In a disc launcher the lowest disc of a stack waits close to a spinning wheel and must not slide into it when the robot brakes. Braking asks 0.15 N; we want 1 to 2 N of hold, which a 20 N pusher then overcomes for every throw.

Distances run forward from the stack's centre, heights up from the deck. The disc is 180 mm across and 20 mm thick, with its upper edge rounded to 7 mm. It touches the wheel once it has moved 63 mm. A clear cover has its underside at 25 mm and starts at 106 mm; it has two 3.4 mm holes on the centre line, at 167 and 176 mm. The next disc of the stack lies above 20 mm and reaches to about 101 mm at most. Three are needed a year.

A leaf spring under the cover needs no pivot and fits the 5 mm above the disc. I cut it from 0.5 mm stainless 301 strip, 12 mm wide, and bend it twice. The inside radius of 2 mm is four thicknesses, which suits hard strip.

From the root the arm slopes down 9 degrees over 51 mm. Its nose hangs at 16.5 mm, so a passing disc lifts it by 3.5 mm. The stiffness is 3 x 190,000 x 0.125 / 51³ = 0.54 N/mm, which presses down with 1.9 N at full lift, or roughly 1 N of hold along the lane with friction. The stress at the root is about 190 MPa, low for spring strip.

The tip turns up at 40 degrees and ends above the disc's top, so the disc always runs under it. It lies at 102 mm, 4 mm short of the cover's edge, and can rise without striking the cover or the next disc. The waiting disc meets it well short of the wheel.

The part in CadQuery (millimetres):

```python
"""Detent. A leaf that holds the lowest disc back from the wheel with 1 to 2 N; x runs from its root back toward the stack.
x = 0 is where the first bend starts, 160 mm forward of the stack's centre; z = 0 is the root's underside, 24.5 mm above the deck."""

import math

import cadquery as cq

CLEAR = {2.9: 3.4, 3: 3.4, 4: 4.5, 5: 5.5, 6: 6.6, 6.35: 6.8}
DETENT_SIZE = (12, 0.5)
DETENT_R = 2
DETENT_SCREWS = (7, 16)
DETENT_LEGS = (21, 51, 7)  # root, arm and tip
DETENT_SLOPE = 9
DETENT_RAMP = 40


def bend(radius, start, end):
    """The chord of an arc that turns from one heading to another, in degrees."""
    a, b = math.radians(start), math.radians(end)
    r = math.copysign(radius, end - start)
    return r * (math.sin(b) - math.sin(a)), r * (math.cos(a) - math.cos(b))


(width, thick), (root, arm, tip) = DETENT_SIZE, DETENT_LEGS
inner, outer = DETENT_R, DETENT_R + thick

leaf = (
    cq.Workplane("XZ")
    # underside, from the root to the tip
    .moveTo(-root, 0)
    .lineTo(0, 0)
    .tangentArcPoint(bend(inner, 0, -DETENT_SLOPE))
    .polarLine(arm, -DETENT_SLOPE)
    .tangentArcPoint(bend(outer, -DETENT_SLOPE, DETENT_RAMP))
    .polarLine(tip, DETENT_RAMP)
    # top, back to the root
    .polarLine(thick, DETENT_RAMP + 90)
    .polarLine(tip, DETENT_RAMP + 180)
    .tangentArcPoint(bend(inner, DETENT_RAMP + 180, 180 - DETENT_SLOPE))
    .polarLine(arm, 180 - DETENT_SLOPE)
    .tangentArcPoint(bend(outer, 180 - DETENT_SLOPE, 180))
    .lineTo(-root, thick)
    .close()
    .extrude(width / 2, both=True)
)
holes = (
    cq.Workplane("XY")
    .pushPoints([(-x, 0) for x in DETENT_SCREWS])
    .circle(CLEAR[3] / 2)
    .extrude(thick)
)

result = leaf.cut(holes)
```
